This is the second of two low-voltage layers in a dry-type transformer coil. It has 15 turns and carries 208 A continuously, at no more than 2 A/mm².

Measured about the coil's middle, it is wound on a paper-covered form 114.8 x 160.8 mm with 15.4 mm corners. Sticks for the next air duct stand on its outer face, which must come to 130 x 176 mm. The core's yokes are 330 mm apart, and the winding keeps 15 mm from each.

A flat bar 20 mm wide is welded to the outer face at each end of the winding, and it must reach every conductor there. The insulation works at up to 220 °C. Low cost and mass matter more than small bulk. Build 2,400 a year.

At 2 A/mm² the current needs at least 104 mm². Aluminium suits the cost and mass aims, and there is room for its larger section. Two strips of 8.5 x 6.7 mm give 114 mm², or 1.8 A/mm².

The strips lie side by side, not one on the other. Both then show on the outer face, where a single bar can be welded to each. They also run at the same radius, so they have equal length and share the current evenly.

Fifteen turns of two strips make 30 rows, and the helix needs two more. The 300 mm height holds 33 rows at 9.09 mm, which leaves about 0.6 mm between metal edges for the aramid wrapping. The layer is 7.6 mm thick, strip and wrapping together. It is wound directly on the form, and its outer corners have a 23 mm radius.

The model, in CadQuery:

```python
"""Outer secondary winding."""

import cadquery as cq

LIMB = 90
STACK = 110
WIRE = (8.5, 6.7)  # aramid-wrapped aluminium; a layer is one strand deep, so a lead on its face meets every strand
WINDING_H = 300
TUBE_T, TUBE_R, TUBE_PLAY = 2, 5, 2
LAYER = 8
DUCT = 10
ROWS = 33  # rows of strip in a layer, of which the helix takes one turn's
ROW_PITCH = WINDING_H / ROWS
SEAM_W, SEAM_DEPTH = ROW_PITCH - WIRE[0], 0.5  # between two rows
PAPER_T = 0.38
WEDGE_T = 5
BORE_X, BORE_Y = LIMB / 2 + TUBE_PLAY, STACK / 2 + WEDGE_T
SECONDARY_BUILD = TUBE_T


def girth(build, ducts=0):
    """Width, depth and corner radius of the coil at a build over the tube's bore, outside so many end ducts."""
    return 2 * (BORE_X + build), 2 * (BORE_Y + build + ducts * DUCT), TUBE_R + build


def block(build, ducts, height):
    width, depth, radius = girth(build, ducts)
    return cq.Workplane("XY").box(width, depth, height).edges("|Z").fillet(radius)


def sleeve(build, ducts, thickness, height):
    return block(build + thickness, ducts, height).cut(block(build, ducts, height))


def seams(build, ducts):
    """The seams between the rows of the layer whose face lies at that build."""
    seam = sleeve(build - SEAM_DEPTH, ducts, SEAM_DEPTH, SEAM_W).val()
    return cq.Workplane("XY").newObject(
        [seam.moved(cq.Location((0, 0, row * ROW_PITCH - WINDING_H / 2))) for row in range(1, ROWS)]
    )


build = SECONDARY_BUILD + LAYER + PAPER_T
ducts = 1
thickness = LAYER - PAPER_T

layer, grooves = sleeve(build, ducts, thickness, WINDING_H), seams(build + thickness, ducts)

result = layer.cut(grooves)
```
